Six slides' ends in our drilling drone stop against something soft. One shape should serve all six places; that makes 120 a year.

Each buffer surrounds a 20 mm tube and stays on a fixed seat. The seats differ: a 30 mm collar, a 26 mm round boss, and a flat strip 24 mm wide. The last two have a 21.4 mm mouth round the tube. What arrives is either a 30 mm sleeve or a housing with a 21.5 mm hole and a 6.5 mm slot.

The hardest push is 340 N, from a stalled drive on the strip seat. At most 11 kg arrives, at less than 65 mm/s. The drives also find their zero by touching the buffers gently, so thickness should repeat. Up to 5 mm of length is free. Expect sun, dew and dust.

At these speeds a slide brings only about 0.02 J, so the stalled drive sets the size, not the impact.

The buffer is a flat ring cut by laser from 3 mm EPDM sheet. EPDM stands sun and dew, and sheet gives an even thickness for finding zero. A moulded bumper would need a tool for 120 pieces a year.

The bore is 20.4 mm, which slips over the tube without rubbing hard. The outside is 28 mm: it stays within the collar and the sleeves, and overhangs the smaller seats by no more than 2 mm. On the strip seat, against the slotted housing, about 190 mm² carries the load, so 340 N gives 1.8 MPa.

The ring is closed and goes on before the tube's end fittings. Glue holds it to its seat, so it doesn't wander along the tube.

The part in CadQuery (millimetres):

```python
"""Buffer."""

import cadquery as cq

GUIDE_D = 20
BUFFER_D = 28
BUFFER_T = 3

result = (
    cq.Workplane("XY")
    .circle(BUFFER_D / 2)
    .circle((GUIDE_D + 0.4) / 2)
    .extrude(BUFFER_T)
)
```
